The mouth of our vacuum chamber needs a seat for the door gasket. When the pump runs, air presses the door's glass on that gasket with 10.4 kN, and the seat has to take it all into the chamber's walls.

Measured forward from the cabinet's front face: the walls end at 6 mm, and the gasket's seat must lie at 10 mm. The chamber is 300 x 275 mm inside with 12 mm corners, its walls are 2.5 mm of stainless 304, and the joint to them must be vacuum-tight. The gasket will be shaped to grip the seat, with lugs that hook behind its outer edge. Keep the mean pressure on the silicone below 1 MPa.

At assembly the chamber slides in from behind, and the seat passes through an opening of 325 x 300 mm with 24.5 mm corners. Hot metal must not touch that frame. The seat sees about 190 °C, water vapour and alcohol. 2,000 chambers a year, one seat on each.

Pressure on the silicone sets the width of the seat. A flat ring 10 mm wide, 320 x 295 mm outside, offers 11,600 mm², so 10.4 kN gives 0.9 MPa. At 8 mm wide it would have about 9,200 mm² and reach 1.1 MPa, over the limit. The same 10 mm leaves 2.5 mm to the cabinet's frame all round.

The ring is 4 mm thick, which fills the step from the walls' ends to the sealing plane. It stands out 7.5 mm beyond the wall, like a short shelf. There the gasket's pressure bends it with 0.9 x 7.5² / 2 = 25.3 N mm per mm, or 6 x 25.3 / 4² = 9.5 MPa, which is little for this steel even when hot. The free edge behind gives the lugs their hold.

I cut it in one piece from 304 plate on the laser, so no joint crosses the sealing face. The same steel as the walls welds to them with a continuous tight seam, and passivating after welding restores its resistance to vapour.

The part in OpenSCAD (millimetres):

```openscad
// Chamber rim. The gasket's seat: it spreads the 10 kN of air on the pane to 0.9 MPa.
// Origin: the middle of the chamber's mouth, at the walls' ends, 6 mm in front of the cabinet's face; z points forward.

$fn = 96;

ROOM_W = 300;
ROOM_H = 275;
ROOM_R = 12;
RIM_W = 10;
RIM_T = 4;
eps = 0.01;

// The chamber's opening, grown by out.
module round_room(out) {
    r = ROOM_R + out;
    offset(r = r)
        square([ROOM_W + 2 * out - 2 * r, ROOM_H + 2 * out - 2 * r], center = true);
}

difference() {
    linear_extrude(RIM_T)
        round_room(RIM_W);
    translate([0, 0, -eps])
        linear_extrude(RIM_T + 2 * eps)
            round_room(0);
}
```
